Four transistors that lose 15 W each and a rectifier that loses 12 W must be cooled in an inverter. A 120 mm fan blows air of up to 35 °C along the x axis. A thermostat on the part shuts the power off at 75 °C.

The datum is the middle of the mounting face's lower edge, on the cabinet's floor; x runs along the face, z up. The transistors' M3 screws enter the face at z = 33.5 and x = −30, −4, 22 and 48, the rectifier's at x = −63. The thermostat has an M4 stud at (−13, 75.5). M4 screws come up through the floor at x = −65, 0 and 65, 4 mm behind the face.

There is room from x = −87 to 86, up to 129 mm high, where a stud hangs from the lid, and 65 mm deep behind the face. We need 300 a year.

The chips lose 4 × 15 + 12 = 72 W, and the air may be 40 K cooler than the cut-out. The sink must therefore stay below 40 / 72 = 0.56 K/W.

I saw it 170 mm long from an extruded 6063-T6 profile, 110 mm high, with an 8 mm base and nine fins of 32 × 2.5 mm. The fins run along x with the air, 10.9 mm apart. Their sides give 9 × 2 × 32 × 170 mm² = 0.098 m². That asks for 72 / (0.098 × 40) = 18 W/m²K, which the fan's air should reach; it needs a test.

The holes in the face, at heights of 33.5 and 75.5 mm, fall between fins. They can be tapped right through the base without cutting one.

The three floor screws enter the base's lower edge. An M4 thread in the middle of 8 mm leaves 2 mm of metal on each side, and it is 10 mm deep.

The model, in build123d:

```python
"""Heat sink."""

from build123d import *

UP = (0, 0, 1)
FRONT = (0, -1, 0)
STANDING = (Align.CENTER, Align.CENTER, Align.MIN)
PITCH = {3: 0.5, 4: 0.7, 5: 0.8, 6: 1.0, 10: 1.5}
POINT = 0.3  # the height of a drill's point, as a part of its diameter
SHEET = 1.52  # the thickness of the cabinet's floor
FOOT_H = 18
FLOOR_Z = FOOT_H + SHEET
SINK_X = -105
SINK_L = 170
SINK_H = 110
SINK_BASE = 8
SINK_SCREWS = (-65, 0, 65)
SINK_TAP = 10
FIN_L, FIN_T, FIN_COUNT = 32, 2.5, 9
CHIP_Z = 53
TRANSISTOR_XS = [-135 + 26 * k for k in range(4)]
RECTIFIER_X = -168
THERMOSTAT_X, THERMOSTAT_Z = -118, 95


def at(point, way=UP):
    """A place whose z axis points along way."""
    return Location(Plane(point, z_dir=way))


def outline(points, plane=Plane.XY):
    with BuildSketch(plane) as sketch:
        with BuildLine():
            Polyline(*points, close=True)
        make_face()
    return sketch.sketch


def half_section(*points):
    """The half section of a turned piece, from (diameter, z) corners."""
    return outline([(d / 2, z) for d, z in points], Plane.XZ)


def drill(points, way, d, depth):
    """Flat-bottomed or through holes from the points, along way."""
    with Locations(*[at(p, way) for p in points]):
        Cylinder(d / 2, depth, align=STANDING, mode=Mode.SUBTRACT)


def blind_hole(points, way, d, depth):
    """Holes that end in the drill's point."""
    with BuildPart() as hole:
        revolve(half_section((0, 0), (d, 0), (d, depth), (0, depth + POINT * d)), Axis.Z)
    with Locations(*[at(p, way) for p in points]):
        add(hole.part, mode=Mode.SUBTRACT)


def tap(points, way, d, depth):
    """Blind tapped holes: the thread, and three pitches of core hole under it."""
    blind_hole(points, way, d - PITCH[d], depth + 3 * PITCH[d])
    drill(points, way, d, depth)


SINK_FACE_HOLES = [(x - SINK_X, 0, CHIP_Z - FLOOR_Z) for x in (*TRANSISTOR_XS, RECTIFIER_X)]
SINK_FOOT_HOLES = [(x, -SINK_BASE / 2, 0) for x in SINK_SCREWS]
SINK_THERMOSTAT_HOLE = (THERMOSTAT_X - SINK_X, 0, THERMOSTAT_Z - FLOOR_Z)


def sink_profile():
    with BuildSketch(Plane.YZ) as profile:
        Rectangle(SINK_BASE, SINK_H, align=(Align.MAX, Align.MIN))
        with Locations((-SINK_BASE - FIN_L / 2, SINK_H / 2)):
            with GridLocations(0, (SINK_H - FIN_T) / (FIN_COUNT - 1), 1, FIN_COUNT):
                Rectangle(FIN_L, FIN_T)
        fillet(profile.vertices().group_by(Axis.X)[1], 2)
        fillet(profile.vertices().group_by(Axis.X)[0], 1)
    return profile.sketch


with BuildPart() as sink:
    extrude(sink_profile(), SINK_L / 2, both=True)
    drill(SINK_FACE_HOLES, FRONT, 3, SINK_BASE)
    drill([SINK_THERMOSTAT_HOLE], FRONT, 4, SINK_BASE)
    tap(SINK_FOOT_HOLES, UP, 4, SINK_TAP)

result = sink.part
```
